Please design the right side wall of the sealed inner frame in a door-mounted cooling unit. It parts cabinet air from outside air, and half the unit hangs from it: 179 N at 5 g. In mm: x from centreline, y from the unit's front, z from its bottom.

- Partition flanges: outer face x = 101, rivets at y/z 88.5/35, 88.5/130, 58.5/175, 58.5/260, 58.5/345. The partition stands at y = 80 up to z = 145, then at y = 50.
- Roof flange: x = 101, top z = 376, rivets at y = 65 and 105, z = 367.5.
- Base: top z = 15, rivet from below at x = 93.5, y = 106.
- Rear panel: its seal needs a rim at y = 119.8 from x = 82 outward; M3 posts, 5.4 barrel, at x = 92, z = 27, 135, 243, 351. Its side flanges reach in to x = 104.7. Its top flange reaches forward to y = 102, between z = 376.5 and 377.7.
- The cover slides on from the front, with its top's underside at z = 379, and needs guiding.
- Sealant: silicone is gunned along the riveted frame's seams and bend reliefs.

We build 3,000 a year.

The wall closes a stepped space, so its outline follows the step: it starts at y = 80 below z = 145 and at y = 50 above. It is 1 mm galvanised steel, laser cut and bent, between x = 101 and 102, clear of the panel's flanges.

At the back it folds inward to x = 82, which gives the seal a rim 20 wide. Four 5.4 holes there take self-clinching M3 posts; 179 N over four is 45 N each. A short foot folds in over the base. The reliefs at the ends of both bends stay open until the silicone fills them.

Rivet holes in the wall are 3.6, since they lie under the heads and must forgive some misalignment. The foot's hole is 3.3, on the tail side.

The top edge doubles as the cover's runner. It climbs 2.4 between y = 50 and 70, then runs level at z = 378.4, so the cover rides up and ends 0.6 above it. From y = 98 to 100 it drops back to z = 376, short of the panel's top flange.

The model, in FreeCAD:

```python
"""Right wall."""

import math

import FreeCAD as App
import Part
from FreeCAD import Vector

D = 123
H = 380
T, THICK, BEND_R = 1.0, 1.2, 1.2
LIP = 15
RUNNER_Z = H - T - 0.6
RIVET_HOLE, RIVET_CLEAR = 3.3, 3.6  # the wider one lies under the head
FLOOR, STEP, ROOF = 15, 146, 376
UPPER_Y, LOWER_Y, FRAME_Y = 50, 80, 119.8
WALL_X, OPEN_X, OPEN_TOP = 101, 82, 361
FIX_X = 92
PANEL_Z = (27, 135, 243, 351)
PANEL_POST = (5.4, 3, 3)
RIGHT = Vector(1, 0, 0)
BACK = Vector(0, 1, 0)
DOWN = Vector(0, 0, -1)

PANEL_SEATS = [Vector(FIX_X, D, z) for z in PANEL_Z]
WALL_RIVETS = [Vector(WALL_X + T, y + 8.5, z)
               for y, z in [(LOWER_Y, 35), (LOWER_Y, 130), (UPPER_Y, 175), (UPPER_Y, 260), (UPPER_Y, 345)]]
ROOF_RIVETS = [Vector(WALL_X + T, y, ROOF - 8.5) for y in (65, 105)]
HEEL_RIVETS = [Vector(WALL_X + T - 8.5, 106, FLOOR - THICK)]


def folded(points, t, sweep, r=BEND_R):
    """Sheet bent at a right angle along a middle line of three points, extruded by sweep."""
    a, corner, b = points
    u = (a - corner).normalize()
    v = (b - corner).normalize()
    center = corner + (u + v) * (r + t / 2)
    diagonal = (u + v) * (1 / math.sqrt(2))
    inner = [center - v * r, center - diagonal * r, center - u * r]
    outer = [center - v * (r + t), center - diagonal * (r + t), center - u * (r + t)]
    a_in, a_out = a + v * (t / 2), a - v * (t / 2)
    b_in, b_out = b + u * (t / 2), b - u * (t / 2)
    wire = Part.Wire([
        Part.LineSegment(a_out, outer[0]).toShape(),
        Part.Arc(*outer).toShape(),
        Part.LineSegment(outer[2], b_out).toShape(),
        Part.LineSegment(b_out, b_in).toShape(),
        Part.LineSegment(b_in, inner[2]).toShape(),
        Part.Arc(*inner[::-1]).toShape(),
        Part.LineSegment(inner[0], a_in).toShape(),
        Part.LineSegment(a_in, a_out).toShape(),
    ])
    return Part.Face(wire).extrude(sweep)


def pierce(shape, seats, facing, d, depth=8):
    return shape.cut([Part.makeCylinder(d / 2, depth, p - facing * (depth / 2), facing) for p in seats])


mid, rear, heel = WALL_X + T / 2, FRAME_Y - 3, LOWER_Y + LIP
runner = [(heel + 5, ROOF), (heel + 3, RUNNER_Z), (UPPER_Y + 20, RUNNER_Z)]  # the cover rides up on it
outline = [(LOWER_Y, FLOOR), (heel, FLOOR), (heel, FLOOR + 3), (rear, FLOOR + 3), (rear, ROOF), *runner, (UPPER_Y, ROOF),
           (UPPER_Y, STEP - T), (LOWER_Y, STEP - T)]
sheet = Part.Face(Part.makePolygon([Vector(WALL_X, y, z) for y, z in outline + outline[:1]])).extrude(Vector(T, 0, 0))

z0 = FLOOR + 3
rear_fold = folded([Vector(mid, heel, z0), Vector(mid, FRAME_Y - T / 2, z0), Vector(OPEN_X, FRAME_Y - T / 2, z0)],
                   T, Vector(0, 0, OPEN_TOP - 0.5 - z0))
y0 = heel + 2
floor_fold = folded([Vector(mid, y0, STEP), Vector(mid, y0, FLOOR + T / 2), Vector(WALL_X + T - LIP, y0, FLOOR + T / 2)],
                    T, Vector(0, rear - 1 - y0, 0))

wall = sheet.multiFuse([rear_fold, floor_fold]).removeSplitter()
wall = pierce(wall, WALL_RIVETS + ROOF_RIVETS, RIGHT, RIVET_CLEAR)
wall = pierce(wall, HEEL_RIVETS, DOWN, RIVET_HOLE)
wall = pierce(wall, PANEL_SEATS, BACK, PANEL_POST[0], 10)

result = wall
Part.show(result)
```
